- Carries the electrical rating of a 115 V cabinet fan, for the electrician who opens the cabinet.
- Place: the flat end of the fan's motor, a painted aluminium disc 60 mm in diameter. Its centre is the datum.
- A wire guard is fitted afterwards. Its nearest wires pass 3.8 mm above the disc, and the text is read between them.
- Stuck on by hand, up to 3 mm off centre, and it must not overhang the disc.
- Sees motor warmth, moving air and some dust for the life of the fan.
- One per fan, 20,000 a year.

The text should be as large as the motor's end allows, because guard wires cross in front of it. With 3 mm of placing error on a 60 mm disc, the label can be at most 54 mm across. It is 53 mm, so its edge stays on the metal and the air stream has no free lip to lift.

A round outline needs no turning to fit the disc. Self-adhesive polyester film stands the motor's warmth better than paper does. It is die-cut, and at 0.2 mm thick it stays well clear of the guard.

CAD program (build123d, mm):

```python
"""Rating label."""

from build123d import *

LABEL_D, LABEL_T = 53, 0.2

with BuildPart() as label:
    with BuildSketch():
        Circle(LABEL_D / 2)
    extrude(amount=LABEL_T)

result = label.part
```
